An M12 steel stud clamps the two poles of a welding cable to opposite faces of a gun, and must touch neither pole. The faces are 73.2 mm apart, and the stud passes between them through 20 mm holes. From each face a flanged insulating bush, with a 16 mm bore that narrows to 13 mm in its flange, reaches up to 30 mm into the hole. With thick lugs fitted it reaches in only 14 mm, so the middle of the stud is left bare.

This part must insulate the stud there and let both bushes slide over it. The stud is tightened to 25 kN, none of which may pass through this part. Up to 10 V, warm, sometimes damp; 300 a year.

The voltage is low, so any sound wall will insulate. What matters is to keep the stud covered as the bushes move. I saw the sleeve from stock phenolic laminate tube, 15.88 mm outside with a 1.59 mm wall. It slides in the bushes' 16 mm bores and leaves 0.7 mm on the diameter round the stud.

It is 72.7 mm long, 0.5 mm less than the distance between the faces. Thus it covers nearly the whole hole, and with the thickest lugs each bush still overlaps it by about 14 mm while it sits midway. If it slides right into one bush, about 2.5 mm of the stud is bare at the other, though still some 4 mm from the metal around it; I accept that at 10 V. Being shorter than the gap, it is never squeezed, and the stud's 25 kN passes outside it.

Nothing is turned or drilled. Both diameters are those of the tube, and the sawn ends carry no load.

CAD program (CadQuery, mm):

```python
"""Cable sleeve."""

import cadquery as cq

T_LAMINATE = 3
BOSS_TOP = 36.5
LEG_UNDERSIDE = -21
BAR_TOP, BAR_T = LEG_UNDERSIDE - T_LAMINATE, 12.7
BAR_BOTTOM = BAR_TOP - BAR_T
INSULATING_TUBE = (15.88, 1.59)
CABLE_SLEEVE_LENGTH = BOSS_TOP - BAR_BOTTOM - 0.5


def sawn_tube(outside, wall, length):
    return (
        cq.Workplane("XY")
        .circle(outside / 2)
        .circle(outside / 2 - wall)
        .extrude(length)
    )


result = sawn_tube(*INSULATING_TUBE, CABLE_SLEEVE_LENGTH)
```
